One bracket aligns the gear motor, pinion shaft, angle sensor and hold-down hook of a hand rotator, under 0.5 N m from the motor, 82 N at the pinion and 150 N at the hook. In mm across from the shaft's axis and along from the module's front, 8 mm flanged bearings seat against faces at 72 and 130.5; the motor's face is at 130.5, its axis 14 to the negative side and 3° above level, with an 8 mm pilot and two M2 on a 13 mm circle turned 30°; an M6 sensor bush seats on the axis at 148. A plane 2.3 below the axis meets M3 feet at (14.4, 68), (14.4, 136) and (−6.6, 109), 2.5 mm dowels at (14.4, 73) and (14.4, 143), and M2.5 hook screws at (11.4, 60.75) and (16.8, 60.75); room runs from 5.7 below to 7.2 above at the motor's face, 5.9 at the sensor and 5.5 at the front bearing, where a shell turns over it. Two 15 mm gears and a clutch turn between 115.6 and 127.2. The bracket is for 25 a year.

Gear spacing and hook height depend on each other, so everything is mounted on one piece of 6061-T6. Heavy milling frees stress in the block and bends it, so the whole shape is first roughed to 1 mm oversize, the gap between the bearing seats included. The two bearing seats are then reamed to 7.99 mm in a single pass from the front, since the sensor's smaller hole bars the way from behind, and light cuts finish the shape.

A rail 3 mm thick runs down one side with the hook at its front end. A 3.5 mm lug carries the front bearing and a 3 mm wall the rear one. The motor bolts to the same wall, which continues at full height across the rail, so that the rail takes the motor's torque through a deep section. A thinner 2 mm post is enough for the sensor.

An ear reaches across for the third foot, which makes the support a triangle. Inner corners of the plan have 2.2 mm fillets, which suit the cutter. The motor's pilot hole is 8.03 mm, a close slip fit.

The part in FreeCAD (millimetres):

```python
"""Drive frame. Holds keeper (the hook), pinion, motor and potentiometer in one piece"""

import math
import FreeCAD as App
import Part
from FreeCAD import Vector

HOOP_Y = 63  # middle of the turning shell, from the module's front
TRACK_Y = HOOP_Y - 5
GEAR_MODULE = 0.5  # a pair of stock gears between motor and clutch
GEAR_TEETH = 28
KEEPER_L = 5.5
KEEPER_SCREW_XS = (11.4, 16.8)
FRAME_BOTTOM = -5.3
RAIL_TOP = -2.3
RAIL_X = (8.8, 20)
LUG_Y = (72, 75.5)
LUG_W = 11
LUG_TOP = 4.8
EAR_X = -10
EAR_Y = (105, 112.5)
WALL_Y = (127.5, 130.5)  # carries the rear bearing and the motor, and runs on across the rail, which takes their torque
WALL_X = -22.5
WALL_TOP = 6.6
POST_Y = (146, 148)  # carries the potentiometer
FRAME_FILLET = 2.2
FRAME_SCREWS = ((14.4, 68), (14.4, 136), (-6.6, 109))  # three feet, all on the module's body
DOWELS = ((14.4, 73), (14.4, 143))  # the front one places the frame, the rear one clocks it in a slot
DOWEL_HOLE_D = 2.48  # press fit in the frame
BEARING_SEAT_D = 7.99  # light press fit, both reamed in one pass
PILOT_D = 8
PILOT_SLIP = 0.03
MOTOR_PCD = 13
MOTOR_SCREW_TURN = 30
MOTOR_RISE = 3  # degrees, of the line from the pinion's axis to the motor's
MOTOR_X = -GEAR_MODULE * GEAR_TEETH * math.cos(math.radians(MOTOR_RISE))
MOTOR_Z = GEAR_MODULE * GEAR_TEETH * math.sin(math.radians(MOTOR_RISE))
POT_BUSH = (6, 5, 6.2)  # M6 x 0.75: diameter, length, hole
M2_CLEAR, M2_5_CLEAR, M3_CLEAR = 2.4, 2.9, 3.4
SIDES = (-1, 1)  # the two motor screws, either side of the motor's axis


def lengthwise(d, x, z, ys):
    """A cylinder along the shaft, from the first y to the second."""
    return Part.makeCylinder(d / 2, ys[1] - ys[0], Vector(x, ys[0], z), Vector(0, 1, 0))


KEEPER_SCREWS = [(x, TRACK_Y + KEEPER_L / 2) for x in KEEPER_SCREW_XS]
MOTOR_SCREWS = [(MOTOR_X + side * MOTOR_PCD / 2 * math.cos(math.radians(MOTOR_SCREW_TURN)),
                 MOTOR_Z + side * MOTOR_PCD / 2 * math.sin(math.radians(MOTOR_SCREW_TURN))) for side in SIDES]


def block(xs, ys, zs):
    return Part.makeBox(xs[1] - xs[0], ys[1] - ys[0], zs[1] - zs[0], Vector(xs[0], ys[0], zs[0]))


def about(middle, length):
    return middle - length / 2, middle + length / 2


def frame_corners():
    """The drive frame's plan: a rail, with a plate in front and two arms behind."""
    (inner, outer), lug = RAIL_X, -LUG_W / 2
    return [(inner, TRACK_Y), (outer, TRACK_Y), (outer, POST_Y[1]), (lug, POST_Y[1]), (lug, POST_Y[0]), (inner, POST_Y[0]),
            (inner, WALL_Y[1]), (WALL_X, WALL_Y[1]), (WALL_X, WALL_Y[0]), (inner, WALL_Y[0]), (inner, EAR_Y[1]), (EAR_X, EAR_Y[1]),
            (EAR_X, EAR_Y[0]), (lug, EAR_Y[0]), (lug, LUG_Y[0]), (inner, LUG_Y[0])]


def frame_plate():
    points = [Vector(x, y, FRAME_BOTTOM) for x, y in frame_corners()]
    plate = Part.Face(Part.makePolygon(points + points[:1])).extrude(Vector(0, 0, RAIL_TOP - FRAME_BOTTOM))
    # only the upright edges have their middle at half height
    uprights = [e for e in plate.Edges if abs(e.CenterOfMass.z - (FRAME_BOTTOM + RAIL_TOP) / 2) < 1e-3]
    nooks = [e for e in uprights
             if (abs(e.CenterOfMass.x - RAIL_X[0]) < 1e-3 and e.CenterOfMass.y > HOOP_Y)
             or math.dist((e.CenterOfMass.x, e.CenterOfMass.y), (-LUG_W / 2, EAR_Y[0])) < 1e-3]
    return plate.makeFillet(FRAME_FILLET, nooks)


uprights = [block(about(0, LUG_W), ys, (RAIL_TOP, LUG_TOP)) for ys in (LUG_Y, POST_Y)]
uprights.append(block((WALL_X, RAIL_X[1]), WALL_Y, (RAIL_TOP, WALL_TOP)))
frame = frame_plate().multiFuse(uprights).removeSplitter()

holes = [lengthwise(BEARING_SEAT_D, 0, 0, (LUG_Y[0], WALL_Y[1]))]
for d, places in ((PILOT_D + PILOT_SLIP, [(MOTOR_X, MOTOR_Z)]), (M2_CLEAR, MOTOR_SCREWS)):
    holes += [lengthwise(d, x, z, WALL_Y) for x, z in places]
holes.append(lengthwise(POT_BUSH[2], 0, 0, POST_Y))
for d, places in ((M3_CLEAR, FRAME_SCREWS), (M2_5_CLEAR, KEEPER_SCREWS), (DOWEL_HOLE_D, DOWELS)):
    holes += [Part.makeCylinder(d / 2, RAIL_TOP - FRAME_BOTTOM, Vector(x, y, FRAME_BOTTOM)) for x, y in places]
for hole in holes:
    frame = frame.cut(hole)

result = frame.removeSplitter()
Part.show(result)
```
